A toy's head nods 18 degrees forward when a fork in the chest moves 4.95 mm toward the back, and this lever joins the two. Take the pivot as datum, with x across, y forward and z up: two ribs 3.8 mm apart carry the pivot in 3.2 mm bores and end at x ±3.1, sliding horns pass at x ±3.4, and the fork, 3.2 mm wide, is centred at y 2.5 at rest and reaches the lever 15.6 mm below the pivot. The lever leaves the body through a slot 6.4 mm wide. From z 12 to z 19 the two halves of a hollow neck must grip it, one of them with a rib for it to hook over at z 17.5, while a 3 mm rod slides along the line x 0, y 0 and goes in from the front; at z 6 the rod bends forward, and passes down in front of the pivot; a child who holds the head puts up to 15 N on the fork, and 500,000 levers are needed yearly.

With the head held, the fork bends the lower arm: 15 N × 15.6 mm = 234 N mm at the pivot. ABS carries this easily, and can be cemented to a neck of the same plastic. One moulding holds axle, arm and stem.

The arm is a 3.4 mm web that fits between the ribs. It widens from about 2.3 mm above the knob to 6.6 mm near the axle, which keeps bending stress near 12 MPa. A 3 mm round knob runs in the fork with 0.2 mm of play.

The axle is 3 mm thick and 6.2 mm long. Its ends are chamfered 0.2 mm, so that a passing horn pushes it back instead of catching.

The stem is 6 × 6.25 mm, with a 0.8 mm lip on one side to hook over the neck's rib. A 3.3 mm channel, open to the front, guides the rod; a slide in the tool forms it. A haunch as wide as the stem leads its load into the thinner web.

CAD program (build123d, mm):

```python
"""Neck lever. Its pivot, the brief's datum, lies here at x 0, y 0, z 72.5; the axes run the same way."""

import math
from functools import cache
from build123d import *

PLAY = 0.2
FLAP = 26
LEVER_R = 11
KNOB_D = 3
STROKE = 2 * LEVER_R * math.sin(math.radians(FLAP / 2))
KNOB_Y = STROKE / 2
NOD = 18
NOD_Z = 72.5
NOD_KNOB = (KNOB_Y, NOD_Z - KNOB_Y / math.tan(math.radians(NOD / 2)))
AXLE_D = 3
WEB_W = 3.4
CRADLE_X = (1.9, 3.1)
STEM_W, STEM_Y, STEM_Z, STEM_LIP = 6, (-4.6, 1.65), (77.6, 91.8), (0.8, 1.8)
HAUNCH = ((-7, 76.9), (-1.7, 76.9), (-1.7, 81.3), (STEM_Y[0], 81.3), (-7, 77.8))  # as wide as the stem, it carries the stem into the web
ROD_D = 3
ROD_PLAY = 0.15
X = Vector(1, 0, 0)


def across(points, x0, x1):
    """A polygon in y and z, drawn out along x."""
    return Solid.extrude(Face(Wire.make_polygon([(x0, y, z) for y, z in points])), X * (x1 - x0))


def block(x, y, z):
    (x0, x1), (y0, y1), (z0, z1) = sorted(x), sorted(y), sorted(z)
    return Solid.make_box(x1 - x0, y1 - y0, z1 - z0, Plane((x0, y0, z0)))


def post(at, way, d, length, draft=0):
    """A round post of diameter d at its tip "at", running along way, and growing by the draft."""
    plane = Plane(at, z_dir=way)
    return Solid.make_cone(d / 2, d / 2 + length * math.tan(math.radians(draft)), length, plane) if draft else Solid.make_cylinder(d / 2, length, plane)


def stem(grow=0, top=STEM_Z[1]):
    """What the neck grips, with the lip that hooks over a rib of the throat."""
    w, y = STEM_W / 2 + grow, (STEM_Y[0] - grow, STEM_Y[1] + grow)
    return block((-w, w), y, (STEM_Z[0], top)) + block((-w - STEM_LIP[0], 0), (y[0] + PLAY, y[1] - PLAY), (STEM_Z[1] - STEM_LIP[1] - grow, top - PLAY))


def rod_channel(grow=ROD_PLAY):
    with BuildPart() as part:
        with BuildSketch(Plane.XY.offset(STEM_Z[0])):
            SlotCenterPoint((0, 20), (0, 0), ROD_D + 2 * grow)
        extrude(amount=STEM_Z[1] - STEM_Z[0])
    return part.part


@cache
def make_neck_lever():
    (y, z), channel = NOD_KNOB, rod_channel()
    with BuildPart() as part:
        add(stem())
        add(channel, mode=Mode.SUBTRACT)
        with BuildSketch(Plane.YZ):
            Polygon((y - 1.1, z), (y + 1.1, z), (y + 0.9, z + 2.1), (2, NOD_Z + 0.3), (-1.8, STEM_Z[0] + 0.4), HAUNCH[-1], (HAUNCH[0][0], 75.6), (STEM_Y[0], NOD_Z - 1), (y - 1.4, z + 2.1), align=None)
            with Locations(NOD_KNOB):
                Circle(KNOB_D / 2)
        extrude(amount=WEB_W / 2, both=True)
        add(across(HAUNCH, -STEM_W / 2, STEM_W / 2))
        add(post((-CRADLE_X[1], 0, NOD_Z), X, AXLE_D, 2 * CRADLE_X[1]))
        chamfer(part.edges().filter_by(lambda edge: math.isclose(abs(edge.center().X), CRADLE_X[1])), PLAY)  # the horns slide past the axle's ends, and push it back if it stands out
    return part.part


result = make_neck_lever()
```
